An oil bottle stands upright inside a machine's cabinet and must not topple when the cabinet is moved or the door is slammed.

- Bottle: 70 mm in diameter, straight-sided for 160 mm, about 0.7 kg when full. Its weight rests on a foot below, not on this part.
- The bottle is lifted out upward for filling, with oily hands.
- This part is fixed to a flat upright steel strip, 30 mm wide and 4 mm thick. The bottle's axis is 38 mm from the strip's face.
- Two are used on each strip, 70 mm apart in height.
- Oil drips on it.
- 800 a year, for 400 machines.

The part only steadies the bottle, so a plain ring is enough. I saw it from mild steel tube, 76 mm outside with a 2 mm wall, in 25 mm lengths. The 76 mm outside brings the ring just up to the strip when the bottle's axis is 38 mm away, and there it is welded.

The 72 mm bore leaves 1 mm all round the bottle. It lifts out easily and can't lean far, since two rings hold it 70 mm apart. The 2 mm wall takes a weld to a 4 mm strip without burning through.

A strip rolled into a hoop would need a joint and a rolling set-up. Tube needs one saw cut and deburring. The ring is painted together with the strip.

The model, in CadQuery:

```python
"""Bottle ring."""

import cadquery as cq

RING_D = 76

d = RING_D
bore = RING_D - 4
length = 25

result = cq.Workplane("XY").circle(d / 2).circle(bore / 2).extrude(length)
```
